In a pool robot, an axial impeller on top of the motor block lifts 13.5 m³/h into a nozzle in the lid. This part is the duct between them.

Heights are from the block's flat roof, on the pump's axis:

- The impeller is 76 mm across. Its blades turn at about 28 mm, its hub reaches 40 mm, and it runs at 2,850 rpm.
- Water arrives from all sides, just above the roof.
- The roof is 112 mm long in the line of the two bosses, and 72 mm from front to rear.
- Two bosses, 8.4 mm across, end at 15 mm height, 49 mm each side of the axis. They have pilot holes for 4 mm screws.
- The lid closes over the duct at about 83 mm.

What matters:

- little leakage past the blade tips, but no rubbing;
- a jet that leaves straight rather than spinning;
- no way in for a 12 mm test finger, from above with the lid open or from the side;
- removal with a screwdriver, to clear a jam.

At the blades the bore is 78 mm across, which leaves 1 mm at the tips. The duct runs from 15 mm above the roof to 82, just under the lid, with walls of 2.4 mm.

Six radial vanes, 16 mm deep, take the spin out of the jet at the top. Two rings and a small tube cross them. The gaps between the rings are at most about 10.8 mm, so the vanes are also the finger guard. Below, 24 bars reach down from the duct's edge to 1.5 mm above the roof. They stand 10.6 mm apart and are 1.9 mm wide, which leaves gaps of about 9 mm for the water. In front and at the rear, four bars each hang just outside the roof's edge; the slot there is about 3 mm at most, too narrow for a finger.

Each of the two ears has a collar that fits over a boss. The collars centre the duct on the impeller, so the 1 mm gap doesn't depend on the screws' play.

ASA is stiff enough and stands pool water. All vanes, rings and bars run along the axis, so the mould opens in one direction without slides.

The part in FreeCAD (millimetres):

```python
"""Flow outlet. A duct from the impeller to the lid's nozzle, with vanes that straighten the jet; they, and bars down to the motor block, keep fingers out.

z runs up the pump's axis; the motor block's roof is at z = 191."""

import math
import FreeCAD as App
import Part
from FreeCAD import Vector

WALL = 3
DRAFT = 1  # degrees, on vanes, tube and ears
FINE_DRAFT = 0.55  # degrees, on the bars
SIDES = (-1, 1)  # right and left
CLEAR_D = 4.4
BOSS_D = 8.4
IMPELLER_R = 38
OUTLET_Z, OUTLET_TOP, OUTLET_EAR_X, GUARD_BARS = 206, 273, 49, 24
TOWER_TOP = 188
AXIS = Vector(0, 0, 1)


def tan(degrees):
    return math.tan(math.radians(degrees))


def rectangle(u0, u1, v0, v1, radius=0, grow=0, z=0):
    """The wire round a rectangle at height z, grown all round."""
    u0, u1, v0, v1 = u0 - grow, u1 + grow, v0 - grow, v1 + grow
    if not radius:
        corners = [Vector(u0, v0, z), Vector(u1, v0, z), Vector(u1, v1, z), Vector(u0, v1, z)]
        return Part.makePolygon([*corners, corners[0]])
    radius += grow
    arcs = []
    for u, v, angle in (
        (u0 + radius, v0 + radius, 180),
        (u1 - radius, v0 + radius, 270),
        (u1 - radius, v1 - radius, 0),
        (u0 + radius, v1 - radius, 90),
    ):
        turns = [math.radians(angle + step) for step in (0, 45, 90)]
        arcs.append([Vector(u + radius * math.cos(a), v + radius * math.sin(a), z) for a in turns])
    edges = []
    for arc, following in zip(arcs, [*arcs[1:], arcs[0]]):
        edges.append(Part.Arc(*arc).toShape())
        edges.append(Part.LineSegment(arc[2], following[0]).toShape())
    return Part.Wire(edges)


def drafted(sides, start, end, draft=DRAFT, radius=0):
    """A wall that has its size at start and narrows toward end."""
    sections = [
        rectangle(*sides, radius, 0, start),
        rectangle(*sides, radius, -abs(end - start) * tan(draft), end),
    ]
    return Part.makeLoft(sections, True, True)


def post(d, start, end, draft=FINE_DRAFT, x=0):
    """A round boss or hole along z that has its size at start and narrows toward end."""
    base, direction, length = Vector(x, 0, start), Vector(0, 0, end - start), abs(end - start)
    if draft:
        return Part.makeCone(d / 2, d / 2 - length * tan(draft), length, base, direction)
    return Part.makeCylinder(d / 2, length, base, direction)


def outlet_duct(depth):
    """The flow outlet's outside, or the room so far under it."""
    r, z = IMPELLER_R + 1 + 2.4, OUTLET_Z
    return Part.makeCone(r + 0.2 - depth, r - 0.55 - depth, OUTLET_TOP - z + 2 * depth, Vector(0, 0, z - depth))


low, high = OUTLET_TOP - 16, OUTLET_TOP
blade = drafted((-50, 50, -0.9, 0.9), high, low)
parts = [blade.rotated(Vector(0, 0, 0), AXIS, turn) for turn in range(0, 180, 60)]
for r in (15, 27):
    ring = Part.makeCone(r + 1.5, r + 1.8, high - low, Vector(0, 0, low))
    parts.append(ring.cut(Part.makeCone(r + 0.3, r, high - low, Vector(0, 0, low))))
parts.append(post(12, high, low, DRAFT))
vanes = parts[0].multiFuse(parts[1:]).removeSplitter()
vanes = vanes.cut(post(8, low, high, DRAFT))
vanes = vanes.common(outlet_duct(1.2)).removeSplitter()

bar = drafted((IMPELLER_R + 1.3, IMPELLER_R + 3.5, -0.95, 0.95), OUTLET_Z + 0.5, TOWER_TOP + WALL + 1.5, FINE_DRAFT)
bars = [bar.rotated(Vector(0, 0, 0), AXIS, (k + 0.5) * 360 / GUARD_BARS) for k in range(GUARD_BARS)]

ears = drafted((-OUTLET_EAR_X - 8, OUTLET_EAR_X + 8, -9, 9), OUTLET_Z, OUTLET_Z + WALL, radius=6)
outlet = outlet_duct(0).fuse(ears).removeSplitter()
outlet = outlet.cut(outlet_duct(2.4))
outlet = outlet.multiFuse([vanes, *bars]).removeSplitter()
for side in SIDES:
    x = side * OUTLET_EAR_X
    outlet = outlet.fuse(post(BOSS_D + 4.6, OUTLET_Z, OUTLET_Z - 3, 2, x))
    outlet = outlet.cut(post(BOSS_D + 0.2, OUTLET_Z, OUTLET_Z - 3, -6, x))
    outlet = outlet.cut(post(CLEAR_D, OUTLET_Z, OUTLET_Z + WALL, 0, x))

result = outlet.removeSplitter()
Part.show(result)
```
